- Top of a toy car's radio controller module: covers its board and carries seven snaps. 20,000 a year.
- Datum: the grid's surface under the module's middle.
- Board: 66.2 mm square, 0.8 mm thick, underside at z 4.8. Its parts fill 42 x 28 mm, centred at (-10.5, 0), up to 12 mm above the board.
- Studs with 3 mm tails at (-28, ±28), (0, ±28), (28, ±28) and (28, 0) rivet cover and board together. Their flanges sit at z 6.8.
- Other modules snap on these studs; keep 10 mm clear round each.
- A tray surrounds the cover, its wall 34.4 mm from the middle. Windows 4 mm wide, up to z 4, lie at x ±19 on the two sides facing ±y.
- The radio must work through it.

The middle and rear-middle places carry no snap, so the tall parts go there. A box of 47 x 33 mm, 14 mm high, stands over them and keeps 11.5 mm from the nearest stud centres. That lets the next layer of modules snap on beside it.

Plastic passes the radio signal, and ABS in an injection mould gives plate, box and hooks in one piece. The box has 1.5 mm walls and 1 degree of draft, and its edges are rounded for children's hands.

The plate is 2 mm thick. A recess 0.8 mm deep and 66.6 mm square takes the board flush, with 0.2 mm of play a side, so the rivets clamp plastic and board as one stack. That leaves 1.2 mm of plastic above the board. Four hooks reach down into the tray's windows, with barbs that stand out 0.4 mm and catch 0.3 mm of its wall; they are kept stiff, as the tray's wall gives.

The model, in OpenSCAD:

```openscad
// Controller cover.

$fn = 96;

DRAFT = 1;
PLAY = 0.2;  // a side, between mouldings
PITCH = 28;
LAYER = 7.2;
SOCKET_H = 4.8;
FLANGE_T = 0.4;
SNAP_HOLE = 3.1;
TOP = LAYER - FLANGE_T;
MODULE_L = 71;
MODULE_R = 6;
TRAY_RIM = 1.1;
FACE_INSET = 1.2;
HOOK_W = 3.4;
HOOK_T = 1;
HOOK_TIP = 2.6;
BARB = 0.3;
WINDOW_TOP = 4;
BLOCK_HOOKS_X = 19;
BOARD_T = 0.8;
BOARD_INSET = 2.4;
CONTROLLER_BOX = [47, 33, 14];
CONTROLLER_BOX_AT = [-10.5, 0];
BOX_R = 2.5;
BOX_FILLET = 1.2;
BOX_WALL = 1.5;
SNAPS = [for (p = [[-1, -1], [0, -1], [1, -1], [1, 0], [1, 1], [0, 1], [-1, 1]]) p * PITCH];
eps = 0.01;

module block_plan(inset = 0) {
    offset(r = MODULE_R - inset)
        square(MODULE_L - 2 * MODULE_R, center = true);
}

module hook() {
    outer = -FACE_INSET;
    inner = -FACE_INSET - HOOK_T;
    barb = BARB - TRAY_RIM;
    catch = WINDOW_TOP - PLAY;
    // The board's recess trims the inner side.
    rotate([90, 0, 90])
        linear_extrude(HOOK_W, center = true)
            polygon([
                [inner - eps, HOOK_TIP], [outer, HOOK_TIP],
                [barb, catch - 0.4], [barb, catch], [outer, catch],
                [outer, SOCKET_H + eps], [inner - eps, SOCKET_H + eps]
            ]);
}

// The plate, hooks and rivet holes. The hooks are stiff: the tray's wall gives.
module face_plate() {
    difference() {
        union() {
            translate([0, 0, SOCKET_H])
                linear_extrude(TOP - SOCKET_H)
                    block_plan(FACE_INSET);
            for (turn = [0, 180], side = [-1, 1])
                rotate(turn)
                    translate([side * BLOCK_HOOKS_X, MODULE_L / 2, 0])
                        hook();
        }
        for (p = SNAPS)
            translate([p[0], p[1], SOCKET_H - eps])
                cylinder(d = SNAP_HOLE, h = TOP - SOCKET_H + 2 * eps);
    }
}

// A drafted box from z0 to z1, with its top edge rounded; its foot reaches eps below z0.
module drafted_box(box, at, z0, z1, inset = 0, fillet = 0) {
    r = BOX_R - inset;
    zc = z1 - fillet;
    rc = r - (zc - z0) * tan(DRAFT) - fillet / cos(DRAFT);
    steps = fillet > 0 ? 24 : 0;
    arc = [for (i = [0 : steps])
        let (a = DRAFT + (90 - DRAFT) * i / max(steps, 1))
        [rc + fillet * cos(a), zc + fillet * sin(a)]];
    hull()
        for (x = [-1, 1], y = [-1, 1])
            translate([at[0] + x * (box[0] / 2 - BOX_R), at[1] + y * (box[1] / 2 - BOX_R), 0])
                rotate_extrude()
                    polygon(concat([[0, z0 - eps], [r, z0 - eps], [r, z0]], arc, [[0, z1]]));
}

// A face with a recess for a board, and a box over the board's parts.
module cover(box, at) {
    difference() {
        union() {
            face_plate();
            drafted_box(box, at, TOP, TOP + box[2], fillet = BOX_FILLET);
        }
        translate([0, 0, HOOK_TIP - eps])
            linear_extrude(SOCKET_H + BOARD_T - HOOK_TIP + eps)
                block_plan(BOARD_INSET - 0.2);
        drafted_box(box, at, SOCKET_H + BOARD_T, TOP + box[2] - BOX_WALL, inset = BOX_WALL);
    }
}

cover(CONTROLLER_BOX, CONTROLLER_BOX_AT);
```
